Players and a router stand in three compartments of a television cabinet, and their cables leave through the upper half of its back. That sheet is the part to design, 2,000 a year.

Measured from the cabinet's middle and from the bottom of the lower groove:

- Grooves 3.5 mm wide and 6 mm deep hold it all round. The upper groove's bottom is at 121.5 mm and the side grooves' bottoms are at ±788 mm.
- The compartments run from -782 to -349, from -331 to 280 and from 349 to 782 mm.
- A mains plug of 40 x 40 mm must pass into each.
- It should help to keep the carcass from racking.
- The buyer may fit it upside down or back to front.

A 40 x 40 mm plug measures 57 mm across its corners. Round holes of 72 mm pass it at any angle, with room beside it for cables that are already through. At least 18 mm of sheet stays in sight above and below each hole.

The holes are at -565.5, 0 and 565.5 mm. The middle one is 25.5 mm off its compartment's centre, but the symmetrical pattern lets the sheet go in either way round. They also sit at half height to within 0.2 mm, so it can be turned upside down.

The material is 3 mm MDF, 1574.4 x 120.7 mm, with 0.8 mm of play in height and at each end. Captive in its grooves, it needs no screws to stay in place. Lying loose, though, it would not help against racking: 1.6 mm of play in length lets the carcass lean 1.6 mm over the sheet's height, or 3.9 mm over the 294 mm inside the carcass, before a loose sheet bears. So it is glued into all four grooves as the cabinet is put together, with a gap-filling assembly glue that goes into the pack. The carcass must stand square until the glue has set, and the sheet does not come out again afterwards. It is routed from thin sheet.

The model, in CadQuery:

```python
"""Upper back."""

import cadquery as cq

WIDTH = 1600
HEIGHT = 450
BOARD = 18
BASE_H = 120  # floor to the underside of the carcass
INSIDE_W, INSIDE_H = WIDTH - 2 * BOARD, HEIGHT - BASE_H - 2 * BOARD
MID_Z = (BASE_H + HEIGHT) / 2
END_X = (WIDTH - BOARD) / 2
PILLAR_X = 340
BAY_X = (PILLAR_X + END_X) / 2
RAIL_H, BACK_T, CABLE_HOLE, CABLE_Z = 75, 3, 72, 377
GROOVE_DEPTH = 6
BACK_PLAY = 0.8  # taken up by gap-filling glue in all four grooves, so that the sheet braces the carcass
GROOVE_END, RAIL_GROOVE_Z = INSIDE_W / 2 + GROOVE_DEPTH, RAIL_H / 2 - GROOVE_DEPTH
BACK_W = 2 * (GROOVE_END - BACK_PLAY)
BACK_H = (INSIDE_H - RAIL_H) / 2 + 2 * GROOVE_DEPTH - BACK_PLAY
UPPER_BACK_Z = MID_Z + RAIL_GROOVE_Z

back = (
    cq.Workplane("XY")
    .box(BACK_W, BACK_T, BACK_H, centered=(True, True, False))
    .copyWorkplane(cq.Workplane("XZ", origin=(0, -BACK_T / 2, 0)))
    .pushPoints([(x, CABLE_Z - UPPER_BACK_Z) for x in (-BAY_X, 0, BAY_X)])
    .hole(CABLE_HOLE)
)

result = back
```
